A moving gantry block in a bench autosampler drags a cable loom behind it in a rolling loop. The loom needs a firm point on the block, so that the motor's and sensor's leads beyond that point never flex.

Measure outwards from the inner edge of the block's flat front face. The block is 24 mm wide and offers two M3 threads, 9 mm deep, at 6 and 18 mm, both at one height. The loom should be held at 64 mm, at the same height, with an ordinary cable tie. That is level with the rear end of the motor, which stands beside the block from 24 to 64 mm, 17 mm behind the plane of the front face. The case begins at 87 mm.

The arm carries only the loom's weight and its drag over 248 mm of travel. Indoors, with some solvent vapour. 200 pieces a year.

All that is asked is a tie point 40 mm outside the block, so a flat strip will do. It is laser-cut from 2 mm galvanised sheet and needs no fold. The zinc is protection enough indoors.

The strip is 74 mm long and 16 mm high, with corners of 3 mm radius. It starts at the block's inner edge and ends 13 mm short of the case. Lying flat on the front face, it passes 17 mm in front of the motor.

Two 3.4 mm holes, 12 mm apart, take the M3 screws. With one screw the loom's pull could swing the arm round.

For the tie there are two 4 mm holes, 9 mm apart, on either side of the 64 mm point. The tie goes through one and back through the other, round the 5 mm of sheet between them, so it can't slide along the arm.

CAD program (CadQuery, mm):

```python
"""Loom arm, in the autosampler's coordinates.

The block's front face lies at x = 92 and its inner edge at y = 66;
y runs outwards and z up, and the threads are at z = 277.
"""

import cadquery as cq

THICK = 2
M3_HOLE = 3.4
TIE_HOLE = 4
NEEDLE_X = 62
NEEDLE_Y = 30
OVERRUN = 2
Y_AXIS_X = 68
LEFT_BLOCK = (-38, 22), (0, 24), (-34, 82)
CARRIAGE = (-12, 18), (-12, 34), (-34, 34)
LOOM_Y = 130
LOOM_Z = 277

BEAM_X = NEEDLE_X + Y_AXIS_X
LEFT_Y = NEEDLE_Y + CARRIAGE[1][1] + OVERRUN
BLOCK_FRONT = BEAM_X + LEFT_BLOCK[0][0]
LOOM_SCREWS = [(LEFT_Y + y, LOOM_Z) for y in (6, 18)]

plane = cq.Workplane("YZ", origin=(BLOCK_FRONT - THICK, 0, 0))

ties = (
    plane.pushPoints([(LOOM_Y - 4.5, LOOM_Z), (LOOM_Y + 4.5, LOOM_Z)])
    .circle(TIE_HOLE / 2)
    .extrude(THICK)
)
screws = plane.pushPoints(LOOM_SCREWS).circle(M3_HOLE / 2).extrude(THICK)

arm = (
    plane.center((LEFT_Y + LOOM_Y) / 2 + 5, LOOM_Z)
    .rect(LOOM_Y + 10 - LEFT_Y, 16)
    .extrude(THICK)
    .edges("|X")
    .fillet(3)
    .cut(ties)
    .cut(screws)
)

result = arm
```
